This piston works the gripper of a small hydraulic arm. It runs in a hard-anodised aluminium bore of 22 mm and must travel at least 10 mm.

Measure from the end wall on the rod's side. An oil gallery, 25 mm wide, takes up the first 4 mm of the bore. At the far end the piston stops on a flat boss 30.5 mm from the wall, and the bore starts to flare at 29.75 mm. No seal may enter the gallery or the flare, where its lip would be cut or lose its grip.

Seals are two U-cups, 22 x 17 x 2.8, one for each direction. The 10 mm rod ends in an M8 stud, 14 mm long with a 2 mm relief at its shoulder, where a 6 x 1.5 O-ring seals.

Pressure reaches 4.5 MPa at most, which is 1.7 kN. Three a year.

Phosphor bronze runs well on the anodised bore, and everything that must be concentric is turned in one chucking.

The total length is 20 mm, which leaves 10.5 mm of travel in the 30.5 mm chamber. Only 16 mm of it has the full 21.92 mm diameter. The last 4 mm, on the rod's side, is a 14 mm boss. It touches the end wall first and holds the full diameter clear of the gallery, with the nearest seal groove 5.5 mm from the wall. At the far stop the other groove ends 29 mm from the wall, just short of the flare.

Both grooves are 3 mm wide and 17 mm in diameter, and start 1.5 mm from the lands' ends.

An M8 thread runs right through for the rod. At the boss's face it opens to 8.4 mm for 2 mm, which houses the O-ring against the rod's shoulder. Two 2.5 mm holes in the opposite face take a pin spanner for tightening.

The model, in FreeCAD:

```python
"""Grip piston. z = 0 is the face with the spanner holes, away from the rod; the boss that meets the end wall on the rod's side is on top, at z = 20."""

import FreeCAD as App
import Part
from FreeCAD import Vector

LEAD = 0.4
BORE = 22
PISTON_L, GROOVE_D, GROOVE_W, GROOVES = 16, 17, 3, (1.5, 6.5, 11.5)
RELIEF_L = 2
STUD_SEAL_D = 8.4
SPANNER_PCD = 12.5
UNDERCUT_W = 4
STOP_BOSS_D = 14


def section(*points):
    """Half section about Z through (diameter, z) or (diameter, z, chamfer)."""
    spots, path = [Vector(p[0] / 2, 0, p[1]) for p in points], []
    for k, (p, here) in enumerate(zip(points, spots)):
        if len(p) > 2:
            for other in (spots[k - 1], spots[(k + 1) % len(spots)]):
                path.append(here + (other - here).normalize() * p[2])
        else:
            path.append(here)
    return Part.Face(Part.makePolygon(path + [path[0]]))


def drill(at, d, depth):
    """A blind hole upwards from its mouth, ending in the drill's point."""
    hole = Part.makeCylinder(d / 2, depth, at)
    point = Part.makeCone(d / 2, 0, 0.3 * d, at + Vector(0, 0, depth))
    return hole.fuse(point)


GRIP_PISTON_L = PISTON_L + UNDERCUT_W
SPANNER_BORES = [drill(Vector(0, y, 0), 2.5, 4) for y in (SPANNER_PCD / 2, -SPANNER_PCD / 2)]
GRIP_PISTON_BORES = [Part.makeCylinder(8 / 2, GRIP_PISTON_L), *SPANNER_BORES]
length = GRIP_PISTON_L
grooves_at = GROOVES[::2]

land = BORE - 0.08
grooves = [p for z in grooves_at for p in ((land, z), (GROOVE_D, z), (GROOVE_D, z + GROOVE_W), (land, z + GROOVE_W))]
boss = [(STOP_BOSS_D, PISTON_L), (STOP_BOSS_D, length, LEAD)]
seat = (STUD_SEAL_D, length, 0.2), (STUD_SEAL_D, length - RELIEF_L), (0, length - RELIEF_L)

profile = section((0, 0), (land, 0, LEAD), *grooves, (land, PISTON_L, LEAD), *boss, *seat)
result = profile.revolve(Vector(0, 0, 0), Vector(0, 0, 1), 360)
for bore in GRIP_PISTON_BORES:
    result = result.cut(bore)

Part.show(result)
```
